A floor-cleaning robot carries its brush deck and its squeegee on two pairs of parallel links. We need the plates that hold the frame ends of those links, one on each side, 33 mm from the centre line to the inner face. Measure x forward from the axle and z up from the floor. The 8 mm link pins lie at (10, 128), (10, 188), (-21.9, 168) and (-21.9, 228). The plates hang from the underside of a mild steel base plate at z = 258. The raised deck passes below, up to z = 107. If brushes or squeegee snag while the wheels stall, 480 N acts at the floor. The pair of plates then takes about 1.5 kN on a lower pin and 1.0 kN the other way on the upper one. The area is wet with detergent. We build 300 robots a year, so 600 plates.

One flat plate can hold all four pins, and then a single laser cut fixes their spacing, which is what keeps the links parallel. I use 4 mm S235, welded along its 110 mm top edge to the base plate and powder coated with it.

Each plate takes half the load. At z = 200, where it is 63 mm wide, the moment is 752 × 72 − 512 × 12 = 48 N m. Divided by 4 × 63² / 6 = 2,646 mm³, that is 18 MPa, so strength is no issue. Bearing pressure at a lower pin is 752 / (8 × 4) = 24 MPa.

The holes are 8.2 mm, so that the pins still go in after welding. A powder coat of 0.08 mm a side would take 0.16 mm of that 0.2 mm play, so the holes are plugged during coating, and their bare steel is greased when the pins go in. The bottom edge lies at z = 111, 4 mm over the raised deck, and leaves 13 mm of steel under the lowest hole. The lower rear corner carries no pin and is cut away. Large radii lead the neck into the wide top.

The part in CadQuery (millimetres):

```python
"""Keel plate, drawn lying flat: x runs forward from the axle, y is the height over the floor, and z runs through the thickness."""

import math
import cadquery as cq

BASE_Z = 258
CHEEK_T = 4
LINK_L = 120
LINK_STEP = 60
PIN_HOLE = 8.2
PIN_Z = 128
DECK_X = 130
SQUEEGEE_X = -135
SQUEEGEE_DROP = 40
DECK_PIVOT = (DECK_X - LINK_L, PIN_Z)
SQUEEGEE_PIVOT = (SQUEEGEE_X + math.sqrt(LINK_L ** 2 - SQUEEGEE_DROP ** 2), PIN_Z + SQUEEGEE_DROP)

pivots = [(x, z + up) for x, z in (DECK_PIVOT, SQUEEGEE_PIVOT) for up in (0, LINK_STEP)]

piece = (
    cq.Workplane("XY")
    .polyline([(-4, 111), (25, 111), (25, 200), (50, BASE_Z), (-60, BASE_Z), (-38, 200), (-38, 152)])
    .close()
    .extrude(CHEEK_T)
)
for x, y, radius in ((-4, 111, 10), (25, 111, 12), (25, 200, 40), (-38, 200, 40), (-38, 152, 12)):
    piece = piece.edges(cq.selectors.NearestToPointSelector((x, y, CHEEK_T / 2))).fillet(radius)

piece = piece.faces(">Z").workplane(origin=(0, 0, 0)).pushPoints(pivots).hole(PIN_HOLE)

result = piece
```
